Four identical uprights carry a platform with a spray aiming head above a robot's deck. I need one design for all four, 200 a year.

Use the deck's top face and the post's own axis as datum. The platform's underside is 459 mm up. Deck and platform each have one 5.5 mm hole on the axis. Two kinds of horizontal rail, 20 mm square with M5 threads in their ends, butt against the posts: one across the robot, 107 mm up, and two lengthwise, 72 and 382 mm up. Only two of the posts get the lengthwise rails. A side panel lies flat against the outer face and shares the crosswise rail's screw.

The platform reaches well forward of the posts, so each of the front two takes about 45 N of weight, and each of the rear two is pulled upward with about 10 N. When staff push a stalled robot up a ramp by the platform, each post also takes 60 N sideways at the top, in any direction.

Rain and disinfectant mist reach it.

Bought 20 × 20 mm T-slot extrusion in 6063-T6 suits this: it matches the rails, and a saw, a tap and a drill finish it. Welded tube would need a jig and could not be taken apart for the tank. It is anodised after cutting.

The post is 459 mm long. Its core bore is tapped M5 to 17 mm at both ends, so one screw through the deck and one through the platform hold it, with no brackets.

Three 5.5 mm cross holes let long screws pass right through into the ends of the rails: one crosswise at 107 mm, two lengthwise at 72 and 382 mm. The lengthwise screws need washers 15 mm wide and 2 mm thick under their heads, to reach over the slot's thin lips to the solid corners. All four posts get all the holes, so there is only one part to stock.

If the rails gave no help, 60 N at the top would bend the foot with 27.5 N m. The section's modulus is about 720 mm³ square to a face and 530 mm³ toward a corner, so that is 38 MPa, or 52 MPa for a diagonal push, far below yield. The foot's screw would see about 2.8 kN.

The model, in build123d:

```python
"""Post."""

from build123d import *

CLEAR = {3: 3.4, 4: 4.5, 5: 5.5, 6: 6.6, 8: 9}  # ISO 273 medium
THICK = 3
TUBE = 25
FRAME_Z = 300
DECK_Z = FRAME_Z + TUBE + THICK  # top face
PROFILE, PROFILE_SLOT, PROFILE_LIP, PROFILE_CORE, PROFILE_BORE, PROFILE_THREAD = 20, 6.2, 1.8, 7.4, 4.2, 17  # 20 series, slot 6
PANEL_SCREW_ZS = (435, 342)
SIDE_RAIL_ZS = (400, 710)
PLATFORM_Z = 790
CUT = Mode.SUBTRACT


def disc(d, z0, z1, mode=Mode.ADD):
    """A cylinder from z0 to z1 at each current location."""
    with Locations((0, 0, (z0 + z1) / 2)):
        Cylinder(d / 2, abs(z1 - z0), mode=mode)


def facing(origin, way, across=None):
    """A location whose z points this way."""
    return Location(Plane(origin, x_dir=across, z_dir=way))


X = Vector(1, 0, 0)
Y = Vector(0, 1, 0)


def profile_section():
    """20 x 20 T-slot extrusion."""
    face, lip, floor = PROFILE / 2, PROFILE / 2 - PROFILE_LIP, PROFILE_CORE / 2
    half = [(floor, 2.6), (floor + 3, 5.6), (lip, 5.6), (lip, PROFILE_SLOT / 2), (face + 1, PROFILE_SLOT / 2)]
    with BuildSketch() as section:
        RectangleRounded(PROFILE, PROFILE, 1.5)
        with PolarLocations(0, 4):
            Polygon(*[(x, -y) for x, y in half], *half[::-1], align=None, mode=CUT)
        Circle(PROFILE_BORE / 2, mode=CUT)
    return section.sketch


def profile_bar(length, holes, both_ends=True):
    """Tapped M5 at its foot or at both ends, with cross holes (height, direction)."""
    with BuildPart() as bar:
        extrude(profile_section(), length)
        disc(5, 0, PROFILE_THREAD, CUT)
        if both_ends:
            disc(5, length - PROFILE_THREAD, length, CUT)
        for z, way in holes:
            with Locations(facing((0, 0, z), way)):
                Hole(CLEAR[5] / 2)
    return bar.part


POST_BAR = (PLATFORM_Z - THICK - DECK_Z, [(PANEL_SCREW_ZS[0] - DECK_Z, X), *((z - DECK_Z, Y) for z in SIDE_RAIL_ZS)])

result = profile_bar(*POST_BAR)
```
